- Function: pass a drive between two parallel shafts, 116 mm apart, in a robot's wrist, without changing its speed. One such gear sits on each shaft, with an idler gear between them.
- Idler: module 2, 29 teeth, 14 mm wide, halfway between the shafts.
- Shaft: 14.99 mm, with a 5 × 5 key, 12 mm long. A 20 mm spacer lies against one side of the gear, a 19 mm washer and an end screw against the other.
- Room: the gear bay leaves a radius of 33.5 mm.
- Duty: 17.6 N m at peak, 3,500 rpm, reversing, in grease. Play in each mesh: about 0.2 mm.
- Two per robot, 800 a year.

Half the shaft distance is 58 mm. With equal gears that is also the pitch diameter, so module 2 needs 29 teeth. The tips reach a radius of 31 mm, which leaves 2.5 mm in the bay.

Tooth strength is no concern: 17.6 / 0.029 = 607 N over 14 mm of face gives about 60 MPa at the root. Wear at 10.6 m/s and constant reversing are, so the gear is made of 16MnCr5 and case-hardened. Bore and faces are ground, and the flanks honed.

The gear is a plain disc without a hub. At 14 mm it matches the idler and holds the whole 12 mm key, while spacer and washer clamp it on its ground faces. The keyway is broached before hardening. Each tooth is thinned by 0.1 mm, so two gears together give the 0.2 mm of play.

The part in CadQuery (millimetres):

```python
"""Wrist gear."""

import math
import cadquery as cq

KEY = (5, 5, 3)  # DIN 6885: width, height, depth in the shaft
EDGE = 0.5
SPINDLE = 15
MODULE, TEETH, WIDTH = 2, 29, 14
BACKLASH = 0.05  # what a spur gear's teeth are thinned, in modules: 0.1 at module 2, so a mesh of two such gears has 0.2 of play. Their flanks are honed after hardening


def half_tooth(module, teeth, radius, backlash):
    """Half the angle that a 20 degree involute tooth takes up at this radius."""
    pitch, pressure = module * teeth / 2, math.radians(20)
    rolled = math.acos(min(pitch * math.cos(pressure) / radius, 1))
    return (math.pi * module / 2 - backlash) / (2 * pitch) + math.tan(pressure) - pressure - math.tan(rolled) + rolled


pitch = MODULE * TEETH / 2
root, tip, step = pitch - 1.25 * MODULE, pitch + MODULE, 2 * math.pi / TEETH


def point(r, side, k):
    """A point of tooth k at radius r. side: -1 and 1 its flanks, 0 its middle."""
    angle = k * step + side * half_tooth(MODULE, TEETH, r, BACKLASH * MODULE)
    return r * math.cos(angle), r * math.sin(angle)


radii = [root + (tip - root) * i / 5 for i in range(6)]
outline = cq.Workplane("XY").moveTo(*point(root, -1, 0))
for k in range(TEETH):
    if k:
        outline = outline.lineTo(*point(root, -1, k))
    outline = (
        outline.spline([point(r, -1, k) for r in radii[1:]], includeCurrent=True)
        .threePointArc(point(tip, 0, k), point(tip, 1, k))
        .spline([point(r, 1, k) for r in radii[-2::-1]], includeCurrent=True)
    )

wheel = (
    outline.close()
    .extrude(WIDTH)
    .faces(">Z")
    .workplane(origin=(0, 0, 0))
    .hole(SPINDLE)
    .edges(cq.selectors.RadiusNthSelector(0))
    .chamfer(EDGE)
)

keyway_top = SPINDLE / 2 - KEY[2] + KEY[1] + 0.3
keyway = cq.Workplane("XY").box(keyway_top, KEY[0], WIDTH, centered=(False, True, False))

result = wheel.cut(keyway)
```
